The connectors of a painting robot sit on a steel plate that closes an opening in its cast base, and this joint has to be sealed. The opening is 100 x 86 mm with corners of radius 10. The plate is 140 x 124 mm with corners of radius 6 and is centred on the opening. Four M5 screws on a 120 x 84 mm rectangle, same centre, hold it to a milled face.

Inside is clean air at about 10 mbar over the booth, which keeps solvent vapour out. Outside there is overspray, and people wipe the plate with thinners. The joint should reach IP65. Plan for 300 a year.

Thinners swell nitrile rubber, so the sheet is FKM. That withstands white spirit, toluene and xylene, but ketones and esters such as acetone and butyl acetate swell it too, so the plate must be wiped with a thinner that is free of them. The pressure is tiny, and what matters is an unbroken band of rubber round the opening and round each screw.

The gasket therefore covers the whole land: 140 x 124 mm outside, with a 100 x 86 mm window. That leaves a band 20 mm wide at the sides and 19 at top and bottom. The screws pass through 5.5 mm holes, with 7.25 mm of rubber left to the outer edge and about 9 to the window. They also hold the gasket in place during fitting.

One millimetre of sheet is enough between a milled face and a stiff plate; it is meant to be squeezed to 0.8. Laser cutting needs no tool, which suits a few hundred a year, and the outline can follow the plate exactly. Burning FKM gives off hydrogen fluoride, so the fumes must be drawn off and cleaned.

The part in FreeCAD (millimetres):

```python
"""Socket gasket."""

import FreeCAD as App
import Part
from FreeCAD import Vector

GASKET = 1
M5_CLEAR = 5.5


def grid(width, height):
    """The corners of a rectangle."""
    return [(i * width / 2, j * height / 2) for i, j in ((1, 1), (-1, 1), (-1, -1), (1, -1))]


def plate(width, height, radius, thick):
    """A rounded rectangular plate, centred on the origin in x and y."""
    box = Part.makeBox(width, height, thick, Vector(-width / 2, -height / 2, 0))
    corners = [e for e in box.Edges if e.BoundBox.ZLength > thick / 2]
    return box.makeFillet(radius, corners)


SOCKET_PLATE = (140, 124)
SOCKET_PLATE_SCREWS = grid(120, 84)
REAR_WINDOW = (100, 86, 10)
thick = GASKET

outline = plate(*SOCKET_PLATE, 6, thick)
window = plate(*REAR_WINDOW, thick)
holes = [Part.makeCylinder(M5_CLEAR / 2, thick, Vector(x, y, 0)) for x, y in SOCKET_PLATE_SCREWS]

result = outline.cut([window] + holes)
Part.show(result)
```
